Power leads run through the hollow folding arms of a drone, and vibration would wear them through on the metal edges. Each arm needs the same guard in two places: the inner tube's inboard end, and the inboard end of the outer hinge half.

- Both bores are 37 mm across and plain, with no groove or shoulder to hold a guard.
- Two 5 mm leads and one 3 mm lead pass through. They lie within 11 mm of the bore's axis.
- A plug, already wired, must pass through the fitted guard. Its section is 22 x 10 mm with 3 mm corner radii.
- The leads shift each time the arm folds.
- Temperatures run from -20 to 55 °C, with damp.
- Fitted by hand, 1,600 a year.

With no groove to sit in, the guard has to hold by its own squeeze. A rubber ring does that: 37.6 mm outside in a 37 mm bore, so it is pressed in by thumb and stays.

The plug decides the hole. Over its rounded corners it measures 22.5 mm, so a 26 mm hole lets it through with the ring in place. That hole also clears the leads, which reach 11 mm from the axis against a radius of 13 mm. Once fitted, the ring keeps them 5.5 mm away from the metal bore.

The ring is 5 mm thick and the same from both faces, so it can't go in the wrong way round. I cut it from EPDM sheet, which stays flexible in the cold and needs only a steel-rule die.

The model, in CadQuery:

```python
"""Lead bush."""

import cadquery as cq

BUNG_D = 37.6
BUSH_RING = (26, 5)


def tube(d, bore, length):
    return cq.Workplane("XY").circle(d / 2).circle(bore / 2).extrude(length)


result = tube(BUNG_D, *BUSH_RING)
```
